This part encloses a small gearbox, clamps its gear cage and carries the whole gear motor on the customer's frame. Datum: the mounting face and the body's axis; angles count from the output's side.

- Frame: six M3 threads on a 31 mm circle, the first at 30°; screws enter 3 mm. The frame's pocket is 38 mm across.
- Output boss, 12 mm across, comes forward through the face 7 mm off the axis at 0°.
- Gear cage, 33.8 mm across, from 4.5 to 21 mm behind the face.
- Base disc, up to 34.65 mm across, from 21 to 25 mm. It has M2 threads on the 31 mm circle at 60°, 180° and 300°, for M2 × 22 screws with heads 4 mm across and 1.6 mm high. Nothing may stand proud of the face.
- Two 2 mm gear pins end 3.5 mm behind the face, at (−0.1, 7.0) and (−7.8, 4.7); they must not creep forward.
- Loads: 1.2 N m about the output, 50 N along it either way, and 10 N across its shaft, 91 mm in front of the face.
- Dry, dusty room; grease inside. 50,000 a year.

The cover needs nine fixing points, a closed cup and little precision, at 50,000 a year. That suits die-cast zinc, with only the boss hole and the threads machined.

The cup is 37 mm across at its rim and 26 mm long, so it covers the base. Its wall is about 1.05 mm at the mouth and 1.25 mm by the floor, with 0.5° of draft outside and 1° inside.

The floor is 2.5 mm thick. Pads behind the nine screw holes bring it to 4.5 mm. They give the M3 screws more thread than the 3 mm they use, and they land on the cage and clamp it. The M2 heads sit in 2 mm sinks, 0.4 mm below the face, with 2.5 mm of metal under them.

Two smaller pads stop 0.3 mm short of the gear pins and keep them in. The boss hole is 12.2 mm, so the boss has 0.1 mm of room all round and need not line up exactly with the cover. The face also has a crescent recess 0.8 mm deep.

The model, in CadQuery:

```python
"""Cover. Die-cast cup; z = 0 is the mounting face."""

import math
import cadquery as cq

OFFSET = 7  # output from the middle
EDGE = 0.2  # broken edges of small pieces
LEAD_IN = 0.3
COVER_D, COVER_L = 37, 26
COVER_MOUTH_D = 34.9
COVER_FACE_T = 2.5
COVER_EDGE_R = 0.4
COVER_INNER_R = 0.5
OUTER_DRAFT, INNER_DRAFT, PIN_DRAFT = 0.5, 1, 2
RECESS_D, RECESS_HUB_D, RECESS_DEPTH, RECESS_TIP_R = 24.6, 16, 0.8, 1.2
RECESS_DRAFT, RECESS_BLEND_R = 25, 0.5
BOSS_HOLE_D = 12.2
HOLE_CIRCLE_D = 31  # mounting face of 37 mm gear motors: 6 x M3 on 31, 12 mm pilot 7 off the middle
MOUNT_D, MOUNT_COUNT, MOUNT_FIRST = 3, 6, 30
SCREW_COUNT = 3
SCREW_FIRST = 60
SCREW_HOLE_D, SCREW_SINK_D, SCREW_SINK_DEPTH = 2.3, 4.2, 2
PAD_D, PAD_AT, PAD_ROOT_R = 5.6, 4.5, 0.4  # pads behind the holes; they clamp the cage
PIN_PAD_D, PIN_PAD_H = 3, 0.7  # these keep the gear pins in
MODULE = 0.4
PINION_TEETH = (10, 10, 12, 10)  # motor pinion, then clusters 1 to 3
WHEEL_TEETH = (25, 30, 28, 40)  # clusters 1 to 3, then the output
CENTRES = [MODULE * (p + w) / 2 for p, w in zip(PINION_TEETH, WHEEL_TEETH)]


def polar(radius, degrees):
    return radius * math.cos(math.radians(degrees)), radius * math.sin(math.radians(degrees))


def slope(degrees):
    return math.tan(math.radians(degrees))


def corner(a, b, opposite):
    """The angle in a triangle between its sides a and b."""
    return math.degrees(math.acos((a * a + b * b - opposite * opposite) / (2 * a * b)))


OUTPUT = (OFFSET, 0)
PIN_A_ANGLE = corner(OFFSET, CENTRES[0], CENTRES[3])
PIN_A = polar(CENTRES[0], PIN_A_ANGLE)  # clusters 1 and 3
PIN_B_R = 9.1
PIN_B = polar(PIN_B_R, PIN_A_ANGLE + corner(CENTRES[0], PIN_B_R, CENTRES[1]))  # cluster 2
MOUNTS = [polar(HOLE_CIRCLE_D / 2, MOUNT_FIRST + k * 360 / MOUNT_COUNT) for k in range(MOUNT_COUNT)]
SCREWS = [polar(HOLE_CIRCLE_D / 2, SCREW_FIRST + k * 360 / SCREW_COUNT) for k in range(SCREW_COUNT)]


def half_section(points, rounds=()):
    """Half a section (radius, z) for a revolve about z; rounds: (corner, radius)."""
    half = cq.Sketch().polygon([*points, points[0]])
    for at, radius in rounds:
        half = half.reset().vertices(cq.NearestToPointSelector((*at, 0))).fillet(radius)
    return half.reset()


def pad(d, height):
    """A drafted boss with a round root."""
    foot = d / 2 + height * slope(PIN_DRAFT)
    section = half_section(
        [(0, -EDGE), (foot + 1, -EDGE), (foot + 1, 0), (foot, 0), (d / 2, height), (0, height)],
        [((foot, 0), PAD_ROOT_R)],
    )
    return cq.Workplane("XZ").placeSketch(section).revolve(360, (0, 0, 0), (0, 1, 0))


machined = True

face_r = COVER_D / 2 - COVER_L * slope(OUTER_DRAFT)
floor_r = COVER_MOUTH_D / 2 - (COVER_L - COVER_FACE_T) * slope(INNER_DRAFT)
pad_h = PAD_AT - COVER_FACE_T

cup = half_section(
    [
        (0, 0),
        (face_r, 0),
        (COVER_D / 2, COVER_L),
        (COVER_MOUTH_D / 2 + LEAD_IN, COVER_L),
        (COVER_MOUTH_D / 2, COVER_L - LEAD_IN),
        (floor_r, COVER_FACE_T),
        (0, COVER_FACE_T),
    ],
    [((face_r, 0), COVER_EDGE_R), ((floor_r, COVER_FACE_T), COVER_INNER_R)],
)
cover = cq.Workplane("XZ").placeSketch(cup).revolve(360, (0, 0, 0), (0, 1, 0))

# pads, kept inside the wall
room = (
    cq.Workplane("XY", origin=(0, 0, COVER_FACE_T))
    .circle((COVER_MOUTH_D / 2 + face_r) / 2)
    .extrude(pad_h)
)
for stud, places in ((pad(PAD_D, pad_h), MOUNTS + SCREWS), (pad(PIN_PAD_D, PIN_PAD_H), [PIN_A, PIN_B])):
    for at in places:
        cover = cover.union(stud.translate((*at, COVER_FACE_T)).intersect(room))

# crescent recess in the mounting face
crescent = (
    cq.Sketch()
    .circle(RECESS_D / 2)
    .push([OUTPUT])
    .circle(RECESS_HUB_D / 2, mode="s")
    .reset()
    .vertices()
    .fillet(RECESS_TIP_R)
    .reset()
)
cover = cover.cut(cq.Workplane("XY").placeSketch(crescent).extrude(RECESS_DEPTH, taper=RECESS_DRAFT))
cover = (
    cover.edges(
        cq.selectors.BoxSelector(
            (-RECESS_D / 2 - 1, -RECESS_D / 2 - 1, -0.1),
            (RECESS_D / 2 + 1, RECESS_D / 2 + 1, RECESS_DEPTH + 0.1),
            boundingbox=True,
        )
    )
    .filter(lambda e: e.BoundingBox().zlen < RECESS_DEPTH / 2)
    .fillet(RECESS_BLEND_R)
)

# screw holes, drafted from the mounting face
screws = cq.Workplane("XY").pushPoints(SCREWS)
cover = cover.cut(
    screws.circle(SCREW_SINK_D / 2 + SCREW_SINK_DEPTH * slope(PIN_DRAFT)).extrude(SCREW_SINK_DEPTH, taper=PIN_DRAFT)
)
cover = cover.cut(
    screws.circle(SCREW_HOLE_D / 2 + PAD_AT * slope(PIN_DRAFT)).extrude(PAD_AT, taper=PIN_DRAFT)
)

if machined:
    cover = cover.cut(cq.Workplane("XY").center(*OUTPUT).circle(BOSS_HOLE_D / 2).extrude(COVER_FACE_T))
    cover = (
        cover.copyWorkplane(cq.Workplane(cq.Plane((0, 0, 0), (1, 0, 0), (0, 0, -1))))
        .pushPoints([(x, -y) for x, y in MOUNTS])
        .cskHole(MOUNT_D, MOUNT_D + 2 * EDGE, 90, PAD_AT)
    )

result = cover
```
